A thermostat sits on a hot plate, too far behind the panel for its knob. This part carries the turning between them. Distances are in mm from the tip of the thermostat's shaft, outward along the axis.

- Thermostat shaft: 6 across with a flat. A rigid coupler of bore 6.05 joins it to this part, covers the first 10, and clamps with an M3 set screw at 4.
- Panel bush: bore 6.35, from 17.5 to 25. The part is pushed in through it from outside.
- Knob: plastic, pressed on; its seat runs from 30.5 to 36.5, with a bore of 5.94 and a flat.
- Knob flat and set screw lie on the same side.
- Torque 0.6 N·m; coupler end up to about 135 °C, and the knob must stay comfortable.
- 3,000 a year.

The coupler fixes the diameter at 6 mm and the knob's seat fixes the length at 36.5 mm, so this is a short turned bar. I use 303 stainless: it machines freely, and it carries only about a seventh of the heat that brass would take to the knob.

Each end has a flat 7 mm long that leaves 4.5 mm. One gives the set screw a face to press on, the other drives the knob. Both face the same way, so one milling set-up cuts them and the pointer always matches the thermostat.

The weakest section, taken as a round bar of 4.5 mm, sees 16 × 600 / (π × 4.5³) = 34 MPa at 0.6 N·m, which is low for this steel.

The knob end is knurled over the length of its flat, to 6.2 mm across the crests, so that the plastic grips. The knurl stays outside the bush, because the plain end goes in first. Chamfers of 0.5 mm lead both ends in.

CAD program (build123d, mm):

```python
"""Spindle. Lengthens a thermostat's shaft and keeps its heat from the knob. The flats for set screw and knob face +y."""

from build123d import *

SHAFT_D, FLAT, FLAT_L = 6, 4.5, 7  # 6 mm D shaft; the knurl along the knob's flat, 6.2 over its crests, isn't drawn
SPINDLE_L, SPINDLE_EDGE = 36.5, 0.5
UP = (Align.CENTER, Align.CENTER, Align.MIN)

with BuildPart() as spindle:
    Cylinder(SHAFT_D / 2, SPINDLE_L, align=UP)
    chamfer(spindle.edges().filter_by(GeomType.CIRCLE), SPINDLE_EDGE)
    with Locations(*[(0, FLAT, z) for z in (0, SPINDLE_L)]):
        Box(SHAFT_D, SHAFT_D, 2 * FLAT_L, mode=Mode.SUBTRACT)

result = spindle.part
```
